Behind a small cover at the rear of a robot's base sit the cells that keep its position counters alive. Dust and splashes must stay out, to IP54; you are designing the seal under that cover.

The opening in the cast iron face is 210 × 96 mm with 12 mm corners. Eight M6 threads surround it. From its centre they lie at 120 mm to each side and 63 mm up and down: four at the corners, four midway. The machined face ends 80 mm above the centre and is about 320 mm wide. The cover is steel sheet about 3 mm thick, so it bends if the seal is too hard or too thick. Some oil and grease gets about. The cover comes off whenever cells are changed, and the seal should survive that. 300 a year.

A flat frame of soft closed-cell NBR sponge stands oil and grease, and it is cut from sheet without a mould. At 2 mm thick it is squeezed to 1.6 mm, enough to take up small unevenness in a milled face.

Solid NBR is too hard for this cover. At 60 Shore A, squeezed by only 0.3 mm, it pushes back with about 0.6 MPa, or 16 N on each millimetre of the 26 mm wide frame. Along the long sides, where the screws stand 120 mm apart, that would bow the 3 mm cover by about 0.5 mm, more than the squeeze, so midway the seal would hardly be pressed. The sponge pushes back with no more than about 0.06 MPa, and the cover bows only 0.05 mm, of a squeeze of 0.4 mm.

The sponge's push averages less than 150 N a screw, so tightening alone would crush the sponge flat and spoil it for the next cell change. A plain M6 washer, 12 mm wide and 1.6 mm thick, therefore lies in each screw hole: the cover is screwed down onto the washers, and the sponge is squeezed to 1.6 mm and no further.

The window repeats the 210 × 96 mm opening and its 12 mm corners, so no rubber hangs inside. The frame is 26 mm wide all round, 262 × 148 mm outside, and stays on the machined face.

Eight 12 mm holes take the washers, and the M6 screws pass through these. Between each hole and the window at least 9 mm of rubber remains, so the sealing line runs unbroken inside the screws. The screws also hold the gasket in place, so it needs no glue and can be used again after a cell change.

The model, in CadQuery:

```python
"""Battery gasket."""

import cadquery as cq

BAY_MOUTH = (210, 96)
COVER_LAP = 26
GASKET_T = 2  # soft closed-cell NBR sponge, as cut
WASHER_D = 12  # a plain M6 washer, 1.6 thick, lies in each screw hole and limits the squeeze


def cover_screws(mouth):
    return [(i * (mouth[0] + COVER_LAP + 4) / 2, j * (mouth[1] + COVER_LAP + 4) / 2) for i in (-1, 0, 1) for j in (-1, 0, 1) if i or j]


def cover_blank(mouth, thickness):
    length, width = [s + 2 * COVER_LAP for s in mouth]
    return (
        cq.Workplane("XY")
        .box(length, width, thickness, centered=(True, True, False))
        .edges("|Z")
        .fillet(10)
        .faces(">Z")
        .workplane(origin=(0, 0, thickness))
        .pushPoints(cover_screws(mouth))
        .hole(WASHER_D)
    )


mouth = BAY_MOUTH

opening = (
    cq.Workplane("XY")
    .box(*mouth, GASKET_T, centered=(True, True, False))
    .edges("|Z")
    .fillet(12)
)

result = cover_blank(mouth, GASKET_T).cut(opening)
```
